A tubular shaft carries one wrist drive through a robot's forearm. Datum: its rear face, z = 0.

- Rear: a toothed pulley, 26 wide, bore 35, on a 6 mm key; a ball bearing 35 × 47 × 7 at z = 31 to 38 locates the shaft both ways.
- Front: at z = 994 a splined shaft plugs in, 38 teeth of module 0.8, 20 long, with 2 mm of axial float. Its own bearing sits at z = 1,107.
- Outside: another tube, bore 43.
- Inside: a 20 mm shaft, borne in this tube by two needle cups, 26 outside and 16 long.
- Torque 20 Nm at peak, speed 3,000 rpm; no whirling below 4,000 rpm.
- 120 a year, greased, enclosed.

Whirling decides, not torque. A tube 38 mm outside and 24 mm inside, over 1.07 m between bearings, whirls near 4,800 rpm alone, and still near 4,100 if the inner shaft bent with it along its whole length. It leaves 2.5 mm to the outer tube and 2 mm to the inner shaft.

Precision tube in S355 needs turning only at its ends. At the rear a ground 35 mm seat carries pulley and bearing; a shoulder and a snap ring hold the bearing. The key seat is only 2.5 mm deep, since just 1.9 mm of wall remains below it. Key pressure is 20 Nm / 17.5 mm / (8 × 2.5 mm²) = 57 MPa.

The needle seats begin 94 mm from each end, which shortens the inner shaft's free span. The front socket is 22 mm deep, for 20 mm of spline and 2 mm of float, with a relief groove behind it for the broach.

The model, in CadQuery:

```python
"""A5 drive shaft. Its rear face, the brief's z = 0, lies at z = -102 here."""

import math
import cadquery as cq

EDGE = 0.5
K5 = 0.01
SNAP_RING = (33.9, 1.5)  # series SW, which has no lugs: groove, thickness
KEY = 6
KEY_LENGTH = 14
KEY_SUNK = 3.5
SPLINE_MODULE = 0.8
A5_SPLINE = 38
SPLINE_LENGTH = 20
SPLINE_PLAY = 0.04
FLOAT = 2  # axial room of a floating bearing or shaft end
A4_PULLEY_X = -72
A5_PULLEY_X = -102


def polar(r, degrees):
    return r * math.cos(math.radians(degrees)), r * math.sin(math.radians(degrees))


def stepped(start, steps, side):
    """The corners (r, z) of outer (side 1) or inner (side -1) steps, each standing edge chamfered."""
    corners = []
    for k, (d, end) in enumerate(steps):
        r, begin = d / 2, steps[k - 1][1] if k else start
        fall = [min(EDGE, side * (r - steps[j][0] / 2)) if 0 <= j < len(steps) else EDGE for j in (k - 1, k + 1)]
        corners += [(r - side * fall[0], begin), (r, begin + fall[0])] if fall[0] > 0 else [(r, begin)]
        corners += [(r, end - fall[1]), (r - side * fall[1], end)] if fall[1] > 0 else [(r, end)]
    return [c for k, c in enumerate(corners) if not k or math.dist(c, corners[k - 1]) > 1e-6]


def half_tooth(module, teeth, r, backlash, pressure=math.radians(20)):
    """Half the angle that an involute tooth spans at radius r."""
    pitch_r = module * teeth / 2
    roll = math.acos(min(1, pitch_r * math.cos(pressure) / r))
    return (math.pi * module / 2 - backlash) / 2 / pitch_r + math.tan(pressure) - pressure - math.tan(roll) + roll


A5_BEARING_X = A4_PULLEY_X + 1
A5_SHAFT_END = 892
NEEDLE_DEPTH = 110
SOCKET_DEPTH = SPLINE_LENGTH + FLOAT
SOCKET_X = A5_SHAFT_END - SOCKET_DEPTH
NEEDLE_X = (A5_PULLEY_X + NEEDLE_DEPTH - 16, A5_SHAFT_END - NEEDLE_DEPTH)  # so far in, they shorten the inner shaft's free span


def spline_d(teeth, height):
    """The diameter that lies so many modules above a spline's pitch circle."""
    return round(SPLINE_MODULE * (teeth + 2 * height), 2)


OUTER = [(35 + K5, A5_BEARING_X + 7), (38, A5_SHAFT_END)]
INNER = [
    (26.2, NEEDLE_X[0]),
    (26, NEEDLE_X[0] + 16),
    (24, NEEDLE_X[1]),
    (26, NEEDLE_X[1] + 16),
    (26.2, SOCKET_X - 4),
    (spline_d(A5_SPLINE, -0.75), A5_SHAFT_END),
]
A5_KEY_LIFT = 1  # this key sits higher, to spare the tube's wall
A5_KEY = (35 + 2 * A5_KEY_LIFT, A5_PULLEY_X + 13)


def socket_corners(teeth):
    """The section of the broach for a spline's socket."""
    flank = [(r, math.degrees(half_tooth(SPLINE_MODULE, teeth, r, -SPLINE_PLAY))) for r in (spline_d(teeth, height) / 2 for height in (-0.9, -0.45, 0, 0.6, 1.2))]
    return [polar(r, 360 * k / teeth + side * a) for k in range(teeth) for side in (-1, 1) for r, a in flank[::-side]]


shaft = (
    cq.Workplane("XZ")
    .polyline(stepped(A5_PULLEY_X, OUTER, 1) + stepped(A5_PULLEY_X, INNER, -1)[::-1])
    .close()
    .revolve(360, (0, 0, 0), (0, 1, 0))
)

# The groove of the snap ring that lies against the bearing
root, thickness = SNAP_RING
ring_groove = (
    cq.Workplane("XY", origin=(0, 0, A5_BEARING_X))
    .circle(OUTER[0][0] / 2 + 1)
    .circle(root / 2)
    .extrude(-(thickness + 0.1))
)

# The relief behind the spline
relief = (
    cq.Workplane("XY", origin=(0, 0, SOCKET_X - 4))
    .circle(spline_d(A5_SPLINE, 1.5) / 2)
    .extrude(4)
)

# The slot for a key on the +x side of the shaft
key_seat = (
    cq.Workplane("YZ", origin=(A5_KEY[0] / 2 - KEY_SUNK, 0, A5_KEY[1]))
    .slot2D(KEY_LENGTH, KEY, 90)
    .extrude(KEY)
)

spline_socket = (
    cq.Workplane("XY", origin=(0, 0, SOCKET_X))
    .polyline(socket_corners(A5_SPLINE))
    .close()
    .extrude(SOCKET_DEPTH)
)

result = shaft.cut(ring_groove).cut(relief).cut(key_seat).cut(spline_socket)
```
